Battery blocks stand on this beam and are slid across it when a rack is loaded. It lies on two crossmembers, each 50 mm wide with 4 mm corner radii, centred 875 mm to either side of its middle. An M8 screw comes up through each centre to hold it. End plates 2 mm thick close it, and the whole must stay within the frames' outer faces, 900 mm from the middle. It is put in lengthwise through an opening 105 mm high.

Up to 2.47 kN is spread along it. Sag may be 12 mm, and twice the load must not cause yielding. Indoor use, powder-coated after welding; 2700 a year.

Sag and strength at mid-length settle the section. Between the bearing edges, 1708 mm apart, the load gives 527 N m. A 50 x 40 x 2 mm tube has a modulus of 4190 mm³, so it sees 126 N/mm² and sags 9.1 mm. At 30 mm high it would sag 18 mm. Twice the load means 252 N/mm², too much for S235, so the tube is S355. Round the screws the walls still yield slightly as the ends turn.

It is sawn to 1772 mm, which leaves 12 mm to each outer face once closed. The corners have a 4 mm radius, over which a sliding block can ride up.

All holes are in the underside. Two of 11 mm, 1750 mm apart, take M8 rivet nuts. They are countersunk to 12 mm, so that the tube lies flat on its crossmembers. Two of 7 mm, 60 mm from the ends, vent and drain it.

The model, in CadQuery:

```python
"""Bearer."""

import cadquery as cq

LENGTH = 1800
UPRIGHT_W = 50
UPRIGHT_T = 2.5
BEARER_W = 50
BEARER_H = 40
BEARER_T = 2
BEARER_R = 4  # a sliding block rides up over it
BEARER_INSET = 12  # from the frame's outer face
BEARER_CAP_T = 2
BEARER_L = LENGTH - 2 * (BEARER_INSET + BEARER_CAP_T)
DRAIN_D = 7  # vents and drains the tube
DRAIN_INSET = 60  # from the tube's end
M8 = 8
M8_PITCH = 1.25
RAIL_NUT = {"thread": M8, "pitch": M8_PITCH, "style": "flat", "head": 16, "head_t": 1.5, "wall": UPRIGHT_T,
            "hole": 11, "neck": 9, "collar": 14.8, "length": 13, "threaded": 8}
BEARER_NUT = {**RAIL_NUT, "style": "reduced", "head": 12, "head_t": 0.5, "wall": BEARER_T}  # set flush in a countersink
SPAN = LENGTH - UPRIGHT_W  # between the frames' middles: the screws
SCREW_X = [side * SPAN / 2 for side in (-1, 1)]
DRAIN_X = [side * (BEARER_L / 2 - DRAIN_INSET) for side in (-1, 1)]


def rounded_bar(width, height, radius):
    """A bar that lies on the x axis, centred on the tube's height."""
    return (
        cq.Workplane("YZ", origin=(0, 0, BEARER_H / 2))
        .rect(width, height)
        .extrude(BEARER_L / 2, both=True)
        .edges("|X")
        .fillet(radius)
    )


def bearer_tube():
    """Along x, with its drains. Origin: the middle of the underside."""
    bore = rounded_bar(BEARER_W - 2 * BEARER_T, BEARER_H - 2 * BEARER_T, BEARER_R - BEARER_T)
    return (
        rounded_bar(BEARER_W, BEARER_H, BEARER_R)
        .cut(bore)
        .faces("<Z")
        .workplane(origin=(0, 0, 0))
        .pushPoints([(x, 0) for x in DRAIN_X])
        .hole(DRAIN_D, depth=BEARER_H / 2)
    )


tube = bearer_tube()
bearer = (
    tube.faces("<Z")
    .workplane(origin=(0, 0, 0))
    .pushPoints([(x, 0) for x in SCREW_X])
    .cskHole(BEARER_NUT["hole"], BEARER_NUT["head"], 90, depth=BEARER_H / 2)
)

result = bearer
```
